The float lever carries a valve's float arm and pulls the linkage that shuts it. From its pivot, with x toward the float and y up:

- Pivot: 8 mm pin in a fork with a 6 mm gap and 10 mm eye radius.
- Links: 8 mm pin at x 41.5, y −6. One link runs on each side, 5.2 mm between them, with 9.5 mm end radius.
- Level joint: axis at x 104, y 0. The mating disc, on one side, is 22 mm across with 30 radial 60° V-teeth from 13 mm diameter outward, held by an M8 bolt.
- Open stop: the lower edge lands on a 10.3 mm radius centred at x 85, y −21.

The worst load is 55 N upward at x 504, balanced by 666 N at the links. It lives in drinking water and damp air up to 80 °C. We need 10,000 a year.

Teeth, arm and rib come out of one wax die, so the lever is investment cast in 304. Only the two pin holes are drilled, to 8.2 mm.

The arm is 5 mm thick to run in the fork and between the links. Just beyond the link pin it is about 19 mm deep. There 55 N × 452 mm over 5 × 19²/6 gives about 83 MPa without counting the rib, against roughly 200 MPa yield for the casting.

The rib, 10 mm wide and 3 mm deep, stiffens the upper edge sideways. It starts 12 mm from the pivot, clear of the fork's eye, and its underside stays 2.5 mm above the links' ends. A lobe of 10 mm radius surrounds the link pin, which lies below the arm's centreline.

The lower edge slopes from 9 mm below the axis to 11 mm at the joint, and so meets the stop. The teeth have 0.4 mm flat crests and 0.2 mm root radii, which a casting can fill.

CAD program (CadQuery, mm):

```python
"""Float lever."""

import math
import cadquery as cq

CAST_FILLET, CAST_EDGE = 0.8, 1  # inside and outside corners of the castings
PIN_HOLE = 8.2
ARM_L, ARM_T, ARM_R, LOBE_R = 104, 5, 9, 10  # float lever
ARM_PIN = (41.5, -6)  # the link's pin, from the float lever's pivot
RIB_FROM, RIB_TO, RIB_W, RIB_T = 12, 95, 10, 3
DISC_D = 22
BOLT_HOLE = 8.5
TEETH, TEETH_ANGLE, TEETH_BORE = 30, 60, 13  # coarse enough to be cast; a tooth moves the level by 84 mm
TEETH_ROOT, TEETH_CREST, TEETH_FILLET = 1, 0.4, 0.2  # the disc's face from the pitch plane, the crests' width, the roots' radius
TEETH_Z = -ARM_T / 2 - TEETH_ROOT


def toothed_ring():
    """Radial teeth about z = 0. The flanks run to the centre, so that two rings mesh; the crests are flat, and clear the rounded roots."""
    flank = math.tan(math.radians(TEETH_ANGLE / 2))
    dip = math.asin(math.tan(math.pi / TEETH / 2) / flank)
    crest = [(d / 2, d / 2 * math.tan(dip) - TEETH_CREST / 2 / flank) for d in (DISC_D, TEETH_BORE)]
    profile = (
        cq.Sketch()
        .polygon([(0, 0), (2 * TEETH_ROOT * flank, 2 * TEETH_ROOT), (-2 * TEETH_ROOT * flank, 2 * TEETH_ROOT), (0, 0)])
        .vertices("<Y")
        .fillet(TEETH_FILLET)
    )
    groove = (
        cq.Workplane(cq.Plane(origin=(0, 0, 0), xDir=(0, 1, 0), normal=(math.cos(dip), 0, -math.sin(dip))))
        .workplane(offset=TEETH_BORE / 2 - 1)
        .placeSketch(profile)
        .extrude(DISC_D / 2)
    )
    ring = (
        cq.Workplane("XZ")
        .polyline([(TEETH_BORE / 2, -TEETH_ROOT), (DISC_D / 2, -TEETH_ROOT), *crest])
        .close()
        .revolve(360, (0, 0, 0), (0, 1, 0))
    )
    for i in range(TEETH):
        ring = ring.cut(groove.rotate((0, 0, 0), (0, 0, 1), 360 / TEETH * i))
    return ring


rib = (
    cq.Workplane("XZ", origin=((RIB_FROM + RIB_TO) / 2, ARM_R, 0))
    .slot2D(RIB_TO - RIB_FROM, RIB_W)
    .extrude(RIB_T)
    .faces("|Y")
    .edges()
    .fillet(CAST_EDGE)
)

arm = (
    cq.Workplane("XY", origin=(0, 0, ARM_T / 2))
    .polyline([(0, ARM_R), (0, -ARM_R), (ARM_L, -DISC_D / 2), (ARM_L, ARM_R)])
    .close()
    .extrude(-ARM_T)
    .pushPoints([(0, 0)])
    .circle(ARM_R)
    .extrude(-ARM_T)
    .pushPoints([ARM_PIN])
    .circle(LOBE_R)
    .extrude(-ARM_T)
    .pushPoints([(ARM_L, 0)])
    .circle(DISC_D / 2)
    .extrude(-ARM_T)
    .union(rib)
)
arm = (
    arm.edges("|X")
    .filter(lambda e: abs(e.Center().y - ARM_R + RIB_T) < 0.1 and abs(e.Center().z) < ARM_T / 2 + 0.1)
    .fillet(CAST_FILLET)
)
arm = (
    arm.union(toothed_ring().rotate((0, 0, 0), (1, 0, 0), 180).translate((ARM_L, 0, TEETH_Z)))
    .pushPoints([(0, 0), ARM_PIN])
    .hole(PIN_HOLE)
    .pushPoints([(ARM_L, 0)])
    .hole(BOLT_HOLE)
)

result = arm
```
